- Lifts one corner of a multirotor drone; turns clockwise seen from above.
- Must give 6.5 N at 8,000 rpm from 0.10 N·m, with peaks of 0.15 N·m.
- Sits on a flat motor face 12 mm across. Around it the motor, 28 mm across, lies at least 0.8 mm lower; the arm and its wires lie at least 15 mm below the face.
- Driven by a threaded metal cap whose knurled shank, 9.0 mm across and 8.5 mm long, is pressed in from above along the axis. The cap's head is 14 mm across.
- The next rotor's axis is 275 mm away and carries a propeller of equal size; keep within 130 mm of the axis.
- Outdoors, with grass and grit; often replaced, so it must be cheap.
- 9,000 a year.

Cheap replacements with a repeatable blade shape call for injection moulding. Glass-filled nylon, PA6-GF30, keeps thin blades stiff.

Two blades span 229 mm, which leaves 46 mm to the next propeller. The pitch is 114 mm a turn. Inside about 43 mm radius the true helix would be steeper than 23 degrees, so the blade angle is capped there and eases off toward the hub. The trailing edges hang up to 5 mm below the motor's face, but only outside the motor, and stay 10 mm above the arm and its wires.

Seen from above, the blade is widest, 31 mm, at 30 mm radius and narrows to 8 mm at the tip. Thickness runs from 3.6 to 1.1 mm. Measured upright, 0.85 mm is kept until 0.9 mm from the trailing edge so that the mould fills; square to the blade that is 0.75 mm where it is steepest, which still fills, since the melt comes across the thicker blade beside it. The edge itself ends at 0.3 mm.

A blade of about 5 g centred near 50 mm pulls 0.005 × 0.05 × 838² = 176 N, some 5 MPa at the root. Half the lift, 3.25 N near 80 mm radius, also bends the root, 72 mm further in: 3.25 × 72 = 234 N·mm on a section modulus of about 0.1 × 12 × 3.4² = 14 mm³, some 17 MPa. Together that is 22 MPa, a fifth of the 110 MPa or so at which moist PA6-GF30 breaks.

The hub is 15.5 mm across and 9 mm high, just longer than the shank. Its 8.92 mm bore grips the shank by 0.08 mm.

The model, in CadQuery:

```python
"""Clockwise propeller. z = 0 is the middle of the hub, 4.5 mm above the motor's face."""

import math
import cadquery as cq

LEAD_IN = 0.4  # chamfer at the mouths of bores


def turned(profile):
    """A round fitting from its half section (radius, height)."""
    points = [(0, profile[0][1]), *profile, (0, profile[-1][1])]
    return cq.Workplane("XZ").polyline(points).close().revolve(360, (0, 0, 0), (0, 1, 0))


PROP_R, PROP_PITCH = 114.5, 114.3
HUB_D, HUB_H, HUB_BORE = 15.5, 9, 8.92
ROOT_ANGLE = 23  # the helix would be steeper near the hub
CAMBER = 0.03
BLADE_EDGE = 0.3  # land of the trailing edge
BLADE_WALL, EDGE_TAPER = 0.85, 0.9  # measured upright: the blade keeps this thickness, so that the mould fills, until so far from that edge
BLADE_NOSE = [(0.015, 0.4), (0.06, 0.7), (0.16, 0.92), (0.3, 1)]  # the aerofoil's round nose: share of the chord, and of the thickness
BLADE_TAIL = [(0.5, 0.93), (0.75, 0.66)]  # share of the chord, and of the thickness over the least wall
BLADE = [(3, 5, 5, 3.6), (9, 6.4, 6.6, 3.5), (17, 9, 12, 3.1), (24, 11.6, 17, 2.8), (30, 12.8, 18.4, 2.6), (38, 12.2, 17.4, 2.4), (50, 10.9, 15.3, 2.2),
         (64, 9.6, 13.2, 1.9), (78, 8.3, 11.1, 1.7), (92, 7, 9, 1.5), (103, 6, 7.3, 1.3), (110, 5.2, 6.2, 1.2), (PROP_R, 3.6, 4.8, 1.1)]  # radius, leading and trailing width, thickness


def camber_line(station, share):
    """The blade's mean line at a share of the chord from the leading edge; beyond the edges it runs on straight."""
    r, lead, trail, _ = station
    angle = min(math.atan2(PROP_PITCH, 2 * math.pi * r), math.radians(ROOT_ANGLE) * min(1, 0.4 + r / 28))
    y = lead - share * (lead + trail)
    bow = 4 * share * (1 - share) if 0 <= share <= 1 else -4 * min(abs(share), abs(share - 1))
    return y, y * math.tan(angle) + CAMBER * (lead + trail) * bow - 2.1 * min(1, r / 30) * (1 - r / PROP_R)


def blade_section(station, hand):
    """One curve from the trailing edge, under the blade and round its nose, back to the trailing edge."""
    r, lead, trail, thick = station
    half = [*[(share, thick * swell) for share, swell in BLADE_NOSE], *[(share, BLADE_WALL + (thick - BLADE_WALL) * swell) for share, swell in BLADE_TAIL],
            (1 - EDGE_TAPER / (lead + trail), BLADE_WALL), (1, BLADE_EDGE)]
    run = [*[(-1, *place) for place in half[::-1]], (0, 0, 0), *[(1, *place) for place in half]]
    points = [cq.Vector(r, hand * y, z + side * wall / 2) for side, share, wall in run for y, z in [camber_line(station, share)]]
    skin = cq.Edge.makeSpline(points, parameters=[side * math.sqrt(share) for side, share, _ in run])
    return cq.Wire.assembleEdges([skin, cq.Edge.makeLine(points[-1], points[0])])


def hub_bore():
    return turned([(HUB_BORE / 2, -HUB_H / 2), (HUB_BORE / 2, HUB_H / 2 - LEAD_IN), (HUB_BORE / 2 + LEAD_IN, HUB_H / 2)])


def make_propeller(hand):
    """hand: 1 turns anticlockwise seen from above, -1 clockwise."""
    blade = cq.Workplane(obj=cq.Solid.makeLoft([blade_section(station, hand) for station in BLADE]))
    hub = turned([(HUB_D / 2 - 0.25, -HUB_H / 2), (HUB_D / 2, 0), (HUB_D / 2 - 0.25, HUB_H / 2)])
    return (
        hub
        .union(blade)
        .union(blade.rotate((0, 0, 0), (0, 0, 1), 180))
        .cut(hub_bore())
    )


result = make_propeller(-1)
```
